This cover closes the underside of a small servo's case and supports its circuit board against vibration, dust and oil; 30,000 are needed a year. Measured from the seam plane and the case's centre, with y negative toward the lead, the case rim above is 20.3 x 40.3 mm with 1.1 mm walls and has inner ribs 0.85 mm thick at y = 3.6 and -10.8; four 2 mm screws with 3.2 x 0.9 mm heads come from below on 15.4 x 35.4 mm centres, and their heads may not stand out. The board, 16 mm wide and notched to 2.9 mm radius round each screw, lies from 0 to 0.8 mm below the seam, a 12 x 8 x 2 mm foam pad at y = -11 must press on it by about a third of its thickness, a 5.2 x 2.8 mm rubber lead sleeve centred 0.6 mm above the seam must be squeezed to 2.55 mm, and the cover may be 4 mm deep.

A shallow tray with bosses and lips at this volume is a moulding. PA6-GF30 is stiff enough for a 0.9 mm floor and 1.1 mm walls that continue the case's.

The tray is 3.5 mm deep. Each screw passes a 5 mm boss, which leaves 0.4 mm to the board's notch. A counterbore 1.1 mm deep sinks the 0.9 mm head and leaves 2.4 mm of nylon under clamp.

The pad sits on a step 0.5 mm high. That leaves 1.3 mm under the board for 2 mm of foam, a squeeze of 35%; on the bare floor it would be only 10%.

Two lips, 13.2 mm long, rise 0.9 mm into the case. They clear its walls by 0.05 mm and fit between its ribs, so they locate the cover both ways. Below the seam they are joined to the wall. A notch 0.7 mm deep in the front rim forms the lower part of the sleeve's opening.

CAD program (build123d, mm):

```python
"""Bottom cover, open side up: z = 0 is its outer underside, and the seam plane is at z = 3.5."""

from functools import cache
from math import radians, tan
from build123d import *

WIDTH, LENGTH, CORNER, WALL, DRAFT = 20, 40, 1.2, 1.1, 0.5
LOWER_SEAM, UPPER_SEAM = 3.5, 22.6
SCREW_X = 15.4
SCREW_Y = 35.4
SCREW_D = 2
SCREW_SEAT = 1.1
FLOOR = 0.9
LIP_T = 0.8
LIP_H = 0.9
BOARD_NOTCH_R = 2.9
FOAM_W = 12
FOAM_L = 8
FOAM_R = 1
FOAM_Y = -11
FOAM_SEAT = 0.5
LEAD_Z = 4.1
LEAD_NOTCH = (5.2, 2.55)
ON_FLOOR = (Align.CENTER, Align.CENTER, Align.MIN)
FLARE = 2 * (UPPER_SEAM - LOWER_SEAM) * tan(radians(DRAFT))  # the case above widens downward by its draft


def level(z):
    return Plane.XY.offset(z)


def top_edges(part):
    return part.edges().group_by(Axis.Z)[-1]


@cache
def cover_room():
    with BuildPart() as room:
        with BuildSketch(level(LOWER_SEAM)):
            RectangleRounded(WIDTH + FLARE - 2 * WALL, LENGTH + FLARE - 2 * WALL, 0.8)
        extrude(amount=FLOOR - LOWER_SEAM, taper=2)
        fillet(room.edges().group_by(Axis.Z)[0], 0.5)
    return room.part


@cache
def make_bottom_cover():
    with BuildPart() as cover:
        with BuildSketch(level(LOWER_SEAM)):
            RectangleRounded(WIDTH + FLARE, LENGTH + FLARE, CORNER + FLARE / 2)
        extrude(amount=-LOWER_SEAM, taper=1)
        fillet(cover.edges().group_by(Axis.Z)[0], 1)
        chamfer(top_edges(cover), 0.12)
        add(cover_room(), mode=Mode.SUBTRACT)
        # Screw bosses and counterbores
        with Locations((0, 0, FLOOR)), GridLocations(SCREW_X, SCREW_Y, 2, 2):
            bosses = Cylinder(BOARD_NOTCH_R - 0.4, LOWER_SEAM - FLOOR, align=ON_FLOOR, mode=Mode.PRIVATE)
        add(bosses & cover_room())
        with GridLocations(SCREW_X, SCREW_Y, 2, 2):
            Cylinder(1.75, SCREW_SEAT, align=ON_FLOOR, mode=Mode.SUBTRACT)
            Cone(SCREW_D / 2 + 0.15, SCREW_D / 2 + 0.1, LOWER_SEAM, align=ON_FLOOR, mode=Mode.SUBTRACT)
        # Seat of the board pad, and locating lips
        with BuildSketch(level(FLOOR)):
            with Locations((0, FOAM_Y)):
                RectangleRounded(FOAM_W + 1, FOAM_L + 1, FOAM_R + 0.5)
        extrude(amount=FOAM_SEAT)
        lips = WIDTH + FLARE - 2 * WALL - LIP_T - 0.1
        with Locations((0, -3.6, FLOOR)), GridLocations(lips, 0, 2, 1):
            Box(LIP_T, 13.2, LOWER_SEAM + LIP_H - FLOOR, align=ON_FLOOR)
        with Locations((0, -3.6, FLOOR)), GridLocations(lips + 0.6, 0, 2, 1):
            Box(LIP_T, 13.2, LOWER_SEAM - FLOOR, align=ON_FLOOR)
        with Locations((0, -LENGTH / 2, LEAD_Z)):
            Box(LEAD_NOTCH[0], 2.4, LEAD_NOTCH[1], mode=Mode.SUBTRACT)
    return cover.part


result = make_bottom_cover()
```
